Closing a robot's head from behind is this part's task. It must come off without unplugging anything, so that owners can reach the neck servo.

Measure from the vertical neck axis and from the torso's top.

- The servo reaches 9.5 mm behind the axis, is 19 mm wide, and fills heights 6 to 43.5.
- Its lead, 3.4 x 1.1 mm, leaves straight backward at height 39 on the centre line, then drops to the torso.
- The eyes' lead, two 0.9 mm wires, comes from the face half and runs out to the rear under this half's lower edge, 2 to 3 mm up.
- The face half meets this one 9.5 mm ahead of the axis, where it is about 43 mm wide at the crown and 48.5 mm high.
- Carrier ears, 2 mm thick on each side of that joint, have holes at x = ±13.8, height 39. Ahead of them, in the face half, are pilot holes for 2 mm tapping screws, 9 mm deep. The carrier itself lies over the servo's top and, as far as 10 mm behind the joint, grips its sides: it is 22.2 mm wide there, and its screw heads reach height 45.6.
- Screw heads on the torso stand 1.6 mm high, and the head turns above them.

Falls onto the back of the head happen. Quantity: 1,000 a year, indoors.

The lead decides the shape. A plain hole would mean pulling the plug before the cover comes off, so I cut a slot 4.5 mm wide from the lower edge to just above the lead. The cover then slides on over it.

ABS, moulded with a 1.4 mm wall, matches the curves of the face half. The back stands 12.4 mm behind the axis, which leaves 1.5 mm inside for the servo's end and the start of the lead.

Two long screws close the head. Their heads sit in wells, on seats 6.5 mm behind the axis. From there a 25 mm screw passes the ears and bites 7 mm into the face half, short of the 9 mm pilot. Bosses also press on the ears, so the screws clamp the carrier instead of bending the shell.

The lower edge starts 4.3 mm up and rises toward the back, clear of the torso's screws and the eyes' wires. Wells, bosses and slot all open along the head's depth, so the mould needs no slide.

The model, in CadQuery:

```python
"""Head rear."""

import math
import cadquery as cq

SERVO_L, SERVO_W = 38, 19
NEAR, FAR = SERVO_W / 2, SERVO_L - SERVO_W / 2
SERVO_MID = (FAR - NEAR) / 2
LEAD_Z = -15.5
M2_CLEAR = 2.2
HEAD_D = 3.5
SHEET = 1.5
SPAN_IN = 47
INNER = SPAN_IN / 2
DRAFT = 1
HEAD_WALL = 1.4
HEAD_ROWS = [(2, 13.9, 12.3, 9.6), (10, 15.3, 13.3, 10.2), (50, 21.8, 19.6, 14)]
SEAM_Y, TEMPLE_Y, NAPE_Y, OCCIPUT_Y = -SERVO_MID, 8, 11.8, 12.4
CROWN, CHIN, HEAD_SLOPE = 48.5, 4.3, 1.5
DOME_R, CROWN_EDGE_R, TEMPLE_R = 160, 1, 6  # the crown's arch from ear to ear, and the blends round it and down the flanks
HEAD_SCREW_X, HEAD_SCREW_Z, HEAD_BOSS_D, HEAD_WELL_Y = 13.8, 39, 4.6, 6.5
EAR_T = 2
HEAD_LEAD_Z, HEAD_SLOT_W = INNER - LEAD_Z, 4.5  # the slot is open below, so the shell goes on over the plugged lead


def tan(degrees):
    return math.tan(math.radians(degrees))


def head_section(row, wall):
    """The plan of the head's rear half at one height."""
    z, seam, temple, nape = row
    front = cq.Vector(seam - wall, SEAM_Y - bool(wall), 0)
    flank = cq.Vector(temple - wall, TEMPLE_Y - wall * 0.35, 0)
    corner = cq.Vector(nape - wall * 0.5, NAPE_Y - wall, 0)

    # ends of the blend at the temple
    to_front, to_corner = (front - flank).normalized(), (corner - flank).normalized()
    setback = (TEMPLE_R - wall) / math.tan(to_front.getAngle(to_corner) / 2)
    start, end = flank + to_front * setback, flank + to_corner * setback

    return (
        cq.Workplane("XY", origin=(0, 0, z))
        .moveTo(front.x, front.y)
        .lineTo(start.x, start.y)
        .tangentArcPoint((end.x, end.y), relative=False)
        .lineTo(corner.x, corner.y)
        .threePointArc((0, OCCIPUT_Y - wall), (-corner.x, corner.y))
        .lineTo(-end.x, end.y)
        .tangentArcPoint((-start.x, start.y), relative=False)
        .lineTo(-front.x, front.y)
        .close()
        .val()
    )


def cone(r1, r2, length, plane):
    return cq.Solid.makeCone(r1, r2, length).moved(cq.Location(plane))


def head_body(wall):
    """Half the head as a solid, or with a wall the room inside it, which is open below."""
    reach = 30
    slope = reach * tan(HEAD_SLOPE)
    dome = cone(
        DOME_R - wall + slope,
        DOME_R - wall - slope,
        2 * reach,
        cq.Plane(origin=(0, SEAM_Y - reach, CROWN - DOME_R), xDir=(0, 0, -1), normal=(0, 1, 0)),
    )
    loft = cq.Solid.makeLoft([head_section(row, wall) for row in HEAD_ROWS], True)
    body = cq.Workplane(obj=loft)
    if wall:
        return body.intersect(cq.Workplane(obj=dome))

    above_chin = (
        cq.Workplane("YZ")
        .polyline([
            (SEAM_Y - reach, CHIN - slope),
            (SEAM_Y + reach, CHIN + slope),
            (SEAM_Y + reach, 2 * CROWN),
            (SEAM_Y - reach, 2 * CROWN),
        ])
        .close()
        .extrude(reach, both=True)
    )
    return (
        body.intersect(above_chin)
        .intersect(cq.Workplane(obj=dome))
        .faces(">Z")
        .edges("not <Y")
        .fillet(CROWN_EDGE_R)
    )


def post(x, y, z, way, d, length, draft=DRAFT / 2 + 0.1):
    """A round boss or pin along the head's depth, which grows from its end at y."""
    plane = cq.Plane(origin=(x, y, z), xDir=(1, 0, 0), normal=(0, way, 0))
    return cq.Workplane(obj=cone(d / 2, d / 2 + length * tan(draft), length, plane))


def head_rear_room():
    room = head_body(HEAD_WALL)
    for s in (-1, 1):
        for y, d in ((SEAM_Y + EAR_T, HEAD_BOSS_D), (HEAD_WELL_Y - SHEET, HEAD_D + 2.9)):
            room = room.cut(post(s * HEAD_SCREW_X, y, HEAD_SCREW_Z, 1, d, 30))
    for s in (-1, 1):
        room = room.union(post(s * HEAD_SCREW_X, HEAD_WELL_Y, HEAD_SCREW_Z, -1, M2_CLEAR, HEAD_WELL_Y - SEAM_Y, 0.5))
    return room


def head_rear_openings():
    wells = [post(s * HEAD_SCREW_X, HEAD_WELL_Y, HEAD_SCREW_Z, 1, HEAD_D + 0.7, 10) for s in (-1, 1)]
    slot = (
        cq.Workplane("XZ", origin=(0, TEMPLE_Y, 0))
        .slot2D(2 * HEAD_LEAD_Z + HEAD_SLOT_W + 1, HEAD_SLOT_W, 90)
        .extrude(-10)
    )
    return wells + [slot]


part = head_body(0).cut(head_rear_room())
for opening in head_rear_openings():
    part = part.cut(opening)

result = part
```
